Close the underside of a lobby robot, hide its running gear and hold its low sensors. Dimensions in mm from the floor under the robot's centre; x across, y lengthwise.
- Four M4 standoffs end at z 30, at (±88, ±152).
- Castors sweep 98 mm circles at (±150, ±164).
- Tyres, 170 diameter and 45 wide, stand at x ±180 and move 8 up and down.
- Skids, 16 diameter, pass at (±60, ±219) and (±214, ±101).
- Six sonars look out level at z 65: x 0 and ±124, front and back. Each has two 16 mm eyes 30 apart.
- Two floor sensors look straight down at (0, ±205), on M3 screws 22 apart. Four more, at (±171, ±185) and z 85, look out over the corners, 40° from vertical.
- The skirt above starts at z 93, 514 wide and 492 long.
- Keep 20 free over the floor. No weight rests here, but shoes and mops hit it. 600 a year.

This is a large shallow tray that carries only sensors. Vacuum forming from ABS needs one cheap tool, where a mould this size would cost far more; the openings are routed and drilled afterwards. The wall is drawn 3 mm throughout. Forming stretches the sheet by about 30% in area, so it starts 4 mm thick and averages about 3; the lower corners come out thinner.

The floor lies at z 27, so its inside rests on the standoffs at 30. The wall leans outward all the way, from 434 mm wide near the floor to 505 at the top, which lets it leave the tool and tucks it under the skirt. The rim stops at 91.5, 1.5 mm below the hem.

Castor openings are 102 mm, 2 mm clear of the sweep. Wheel slots are 53 x 158, with 4 mm beside each tyre. These openings run 20 mm up the wall, since the castors' circles cut through the corners. The sonar holes are 16.2 mm, a close fit that locates each eye.

The part in build123d (millimetres):

```python
"""Base pan."""

import math
from bisect import bisect
from itertools import accumulate
from build123d import *

X, Y, Z = Vector(1, 0, 0), Vector(0, 1, 0), Vector(0, 0, 1)
SIDES = (1, -1)  # left, right
CLEAR = {3: 3.4, 4: 4.5, 5: 5.5, 6: 6.6}  # clearance holes, ISO 273
FORMED = 3
PAN = [(0, 27, 0, 217, 227, 3.3, 0), (0, 60, 0, 242, 239, 2.9, 0), (0, 105, 0, 256, 247, 2.8, 0)]
PAN_LOW, PAN_TOP, PAN_ROUND, PAN_OPEN = 27, 91.5, 8, 20  # PAN_OPEN: how far the openings in its floor reach up the wall
SONAR_Z, SONAR_X, EYE_D, EYE_PITCH = 65, 124, 16, 30
CHASSIS_Z, CHASSIS_T = 70, 4
FLOOR_Z = CHASSIS_Z + CHASSIS_T
WHEEL_W = 45
TRACK = 360
CASTOR_X, CASTOR_Y = 150, 164  # as far into the corners as they can swivel; each plate turns a side to its corner
CASTORS = [(s * CASTOR_X, t * CASTOR_Y) for s in SIDES for t in (-1, 1)]
CASTOR_ROOM = 102
SKID_D = 16
SKIDS = [(s * x, t * y) for x, y in ((60, 219), (214, 101)) for s in SIDES for t in (-1, 1)]
PAN_FIX = [(s * 88, t * 152) for s in SIDES for t in (-1, 1)]
CLIFFS, CLIFF_FIX = [(0, t * 205) for t in (-1, 1)], 22
CLIFF_TILT, CLIFF_T, CLIFF_BEND, CLIFF_UP, CLIFF_EYE = 40, 2, 18, 14, 12  # brackets of the four corner sensors: tilt; sheet; bend, out from the castor's axis; sensor, up the flange. Last, the hole that each of the six floor sensors looks through


def facing(point, way, across=None):
    """A place at point whose z runs along way."""
    way = Vector(way)
    return Plane(point, across or (Y if abs(way.X) > 0.9 else X - way * way.X), way).location


def front(y=0, z=0):
    """The plane that looks forward: x across, y up."""
    return Plane((0, y, z), X, -Y)


def peg(x, y, z0, z1, r, draft=0.0):
    """A round peg of radius r at z0 that widens toward z1."""
    plane, tall = Plane((x, y, z0), X, Z if z1 > z0 else -Z), abs(z1 - z0)
    return Solid.make_cone(r, r + tall * math.tan(math.radians(draft)), tall, plane) if draft else Solid.make_cylinder(r, tall, plane)


def rounded_face(plane, corners):
    """A face from corners (x, y) or (x, y, radius)."""
    face = Face(Wire.make_polygon([(c[0], c[1], 0) for c in corners]))
    for x, y, r in (c for c in corners if len(c) > 2):
        face = face.fillet_2d(r, [min(face.vertices(), key=lambda v: math.hypot(v.X - x, v.Y - y))])
    return plane * face


def stadium(w, h, r=None):
    """A rectangle with round corners; without r, with round ends."""
    if r is not None and 2 * r < min(w, h):
        return rounded_face(Plane.XY, [(-w / 2, -h / 2, r), (w / 2, -h / 2, r), (w / 2, h / 2, r), (-w / 2, h / 2, r)])
    x, r = (w - h) / 2, h / 2
    if not x:
        return Face(Wire.make_circle(r))
    return Face(Wire([Edge.make_line((-x, -r), (x, -r)), Edge.make_three_point_arc((x, -r), (x + r, 0), (x, r)), Edge.make_line((x, r), (-x, r)), Edge.make_three_point_arc((-x, r), (-x - r, 0), (-x, -r))]))


def stations(ribs):
    return [0, *accumulate(math.dist(a[:2], b[:2]) for a, b in zip(ribs, ribs[1:]))]


def rib_at(ribs, s):
    """The rib at distance s along a smooth curve through ribs, which never overshoots them."""
    run = stations(ribs)
    rates = [[(q - p) / (s1 - s0) for p, q in zip(a, b)] for a, b, s0, s1 in zip(ribs, ribs[1:], run, run[1:])]
    inner = [[2 * p * q / (p + q) if p * q > 0 else 0 for p, q in zip(a, b)] for a, b in zip(rates, rates[1:])]
    end = lambda rate, beside: [p + (p - q) / 2 for p, q in zip(rate, beside)]
    slopes = [end(rates[0], inner[0]), *inner, end(rates[-1], inner[-1])] if inner else rates * 2
    k = min(max(bisect(run, s) - 1, 0), len(ribs) - 2)
    h = run[k + 1] - run[k]
    t = (s - run[k]) / h
    return [(1 + 2 * t) * (1 - t) ** 2 * a + t * (1 - t) ** 2 * h * p + t * t * (3 - 2 * t) * b + t * t * (t - 1) * h * q for a, b, p, q in zip(ribs[k], ribs[k + 1], slopes[k], slopes[k + 1])]


def on_rib(rib, angle, draft=0.0, shrink=0.0, rake=0.0):
    """The point of a rib's superellipse at that angle. The flanks lean in by draft; rake tips the rib over."""
    x, y, turn, w, h, n, egg = rib
    c, s = math.cos(angle), math.sin(angle)
    r = (abs(c) ** n + abs(s) ** n) ** (-1 / n)
    high = (h - shrink) * r * s * (1 - egg * r * c)
    across = (w - shrink - high * math.tan(math.radians(draft))) * r * c
    return Vector(across, rake * high, high).rotate(Axis.Z, turn) + Vector(x, y, 0)


def height(ribs, x, y, draft=0.0):
    """How high a straight body of ribs stands over the point x, y of its parting."""
    rib, low, high = rib_at(ribs, y - ribs[0][1]), 0, math.pi
    for _ in range(40):
        mid = (low + high) / 2
        low, high = (mid, high) if on_rib(rib, mid, draft).X > x else (low, mid)
    return on_rib(rib, low, draft).Z


def outward(ribs, x, y, draft=0.0):
    """That surface's normal there."""
    return Vector(height(ribs, x - 1, y, draft) - height(ribs, x + 1, y, draft), height(ribs, x, y - 1, draft) - height(ribs, x, y + 1, draft), 2).normalized()


def skin(ribs, inset=0.0, ends=(0, 0), draft=0.0, step=30):
    """A smooth body through ribs, lying inset under their surface. With draft it is the half above the parting (and a little below), else whole.
    ends: the radius with which each end is rounded to a small flat, or 0 for an end that is cut off later."""
    length = stations(ribs)[-1]
    count = max(round((length - sum(ends)) / step), 3)
    rake = math.tan(math.radians(draft))
    arc = [math.radians(a) for a in (15, 30, 45, 60, 75, 90)]
    marks = [(ends[0] * (1 - math.sin(a)), ends[0] * (1 - math.cos(a)), rake * (1 - math.cos(a))) for a in arc[::-1] if ends[0]]
    marks += [(ends[0] + (length - sum(ends)) * k / count, 0, 0) for k in range(count + 1)]
    marks += [(length - ends[1] * (1 - math.sin(a)), ends[1] * (1 - math.cos(a)), -rake * (1 - math.cos(a))) for a in arc if ends[1]]
    angles = [-0.1 + (math.pi + 0.2) * k / 24 for k in range(25)] if draft else [2 * math.pi * (k + 0.5) / 40 for k in range(40)]
    cuts = [(rib_at(ribs, s), shrink, tip) for s, shrink, tip in marks]
    grid = [[on_rib(rib, a, draft, shrink, tip) for a in angles] for rib, shrink, tip in cuts]
    wires = []
    for i, (rib, shrink, tip) in enumerate(cuts):
        flat = Vector(0, 1, -tip).normalized().rotate(Axis.Z, rib[2])
        points = []
        for j, (a, p) in enumerate(zip(angles, grid[i])):
            column = [row[j] for row in grid[max(i - 1, 0):i + 2]]
            steps = [q - o for o, q in zip(column, column[1:])]
            ahead = sum((s / s.length ** 2 for s in steps), Vector())
            normal = ahead.cross(on_rib(rib, a + 0.001, draft, shrink, tip) - p).normalized()
            if i in (0, len(cuts) - 1):
                level = normal - flat * normal.dot(flat)
                normal = (flat if i else -flat) if ends[i > 0] else level / level.length ** 2
            points.append(p - normal * inset)
        edge = Edge.make_spline(points, periodic=not draft, parameters=list(range(len(points) + (not draft))))
        wires.append(Wire([edge, Edge.make_line(points[-1], points[0])] if draft else [edge]))
    return Solid.make_loft(wires)


def upright(body):
    """A whole body of ribs, stood up so that its ribs are level."""
    return body.rotate(Axis.X, 90)


FORM_DRAFT = 3


def cut_faces(cuts):
    return [Pos(x, y) * stadium(w, h, r) for x, y, w, h, r in cuts]


def wall_place(ribs, x, z, y0=0, draft=FORM_DRAFT):
    """A point of the body's outside, ahead of the plane y = y0, and the normal there."""
    plane = front(y0)
    return plane.from_local_coords((x, z, height(ribs, x, z, draft))), plane.from_local_coords(outward(ribs, x, z, draft)) - plane.origin


def pan_body(inset):
    return upright(skin(PAN, inset, (PAN_ROUND, 0), step=10))


def pan_faces():
    """Openings in the pan's floor for castors, wheels, skids and cliff sensors."""
    return cut_faces([*[(x, y, CASTOR_ROOM, CASTOR_ROOM, None) for x, y in CASTORS], *[(s * TRACK / 2, 0, WHEEL_W + 8, 158, 10) for s in SIDES],
                      *[(x, y, SKID_D + 4, SKID_D + 4, None) for x, y in SKIDS], *[(x, y, CLIFF_EYE, CLIFF_EYE, None) for x, y in CLIFFS]])


def sonar_places():
    """Each sonar's face lies in the pan's wall and looks level out of it: three ahead, and three astern"""
    places = []
    for x in (0, SONAR_X, -SONAR_X):
        point, normal = wall_place(PAN, x, SONAR_Z, draft=0)
        way = Vector(normal.X, normal.Y, 0).normalized()
        places.append(facing(point + way * 0.5, way))
    return places + [Rot(0, 0, 180) * place for place in places[::-1]]


def sonar_eyes():
    return [Plane(place * Pos(s * EYE_PITCH / 2, 0, 5)) for place in sonar_places() for s in SIDES]


CORNERS = [Plane((x, y, FLOOR_Z), Vector(math.copysign(1, y), -math.copysign(1, x)), Z).location for x, y in CASTORS]  # over each castor; y runs out to the corner
CLIFF_SEAT = Pos(0, CLIFF_BEND, 2 * CLIFF_T) * Rot(CLIFF_TILT, 0, 0) * Pos(0, CLIFF_UP, -CLIFF_T)  # on the bracket's flange; the sensor looks along -z
CLIFF_VIEWS = [Plane(corner * CLIFF_SEAT).offset(-42) for corner in CORNERS]  # where each view has left the pan
PAN_HOLES = [(x, y, CLEAR[4]) for x, y in PAN_FIX] + [(x + s * CLIFF_FIX / 2, y, CLEAR[3]) for x, y in CLIFFS for s in SIDES]

with BuildPart() as pan:
    add(pan_body(0))
    split(bisect_by=Plane.XY.offset(PAN_TOP), keep=Keep.BOTTOM)
    add(pan_body(FORMED), mode=Mode.SUBTRACT)
    add([Solid.extrude(face, Z * (PAN_LOW + PAN_OPEN)) for face in pan_faces()], mode=Mode.SUBTRACT)
    add([peg(x, y, 0, PAN_LOW + 5, d / 2) for x, y, d in PAN_HOLES], mode=Mode.SUBTRACT)
    add([Solid.make_cylinder(EYE_D / 2 + 0.1, 18, eye.offset(-18)) for eye in sonar_eyes()], mode=Mode.SUBTRACT)
    add([Solid.make_cylinder(CLIFF_EYE / 2, 26, view) for view in CLIFF_VIEWS], mode=Mode.SUBTRACT)

result = pan.part
```
